Two parallel steel rods, 90 mm apart, carry a powered leg and let it be set sideways. Each rod needs one bearing in the aluminium block that slides on it.

- Rod: 24.96 mm diameter, projecting 120 mm from a fixed plate.
- Block: 134 mm deep. It starts against the plate and slides 60 mm away from it. It can be bored from the plate's side for a bearing up to 34 mm across.
- Worst load, with the block fully out and the patient on the ball of one foot: about 5,200 N across the bearing's middle, with a tilting moment of 290 N m.
- It moves only by a hand knob, without the patient's weight.
- Dry room, seldom greased.
- 40 a year.

The tilting moment sets the length. With the block 60 mm out, only 60 mm of the 120 mm rod is still inside it, so the bush is 60 mm long and uses all of that. The moment gives 6 × 290,000 / (25 × 60²) = 19 MPa at the ends, and the direct load adds 3.5 MPa. At 40 mm long the moment alone would give 44 MPa.

Phosphor bronze carries this standing still, and tolerates slow, poorly greased movement on steel. A ball bush would cost more for a setting made by hand.

The outside is 30.06 mm, to press into a 30 mm seat, which leaves a wall of 2.5 mm. The bore is 25.08 mm before pressing closes it a little. A 0.5 mm chamfer leads the rod in, and a taper at the other end leads the bush into its seat. Bore and outside are turned in one chucking, so that both rods stay parallel.

The model, in CadQuery:

```python
"""Width bush."""

import cadquery as cq

ROD_D = 25
ROD_BUSH = (30, 60)

r, length = ROD_BUSH[0] / 2 + 0.03, ROD_BUSH[1]

result = (
    cq.Workplane("XZ")
    .polyline([
        (ROD_D / 2 + 0.5, 0),
        (r, 0),
        (r, length - 1),
        (r - 0.5, length),
        (ROD_D / 2 + 0.04, length),
        (ROD_D / 2 + 0.04, 0.5),
    ])
    .close()
    .revolve(360, (0, 0, 0), (0, 1, 0))
)
```
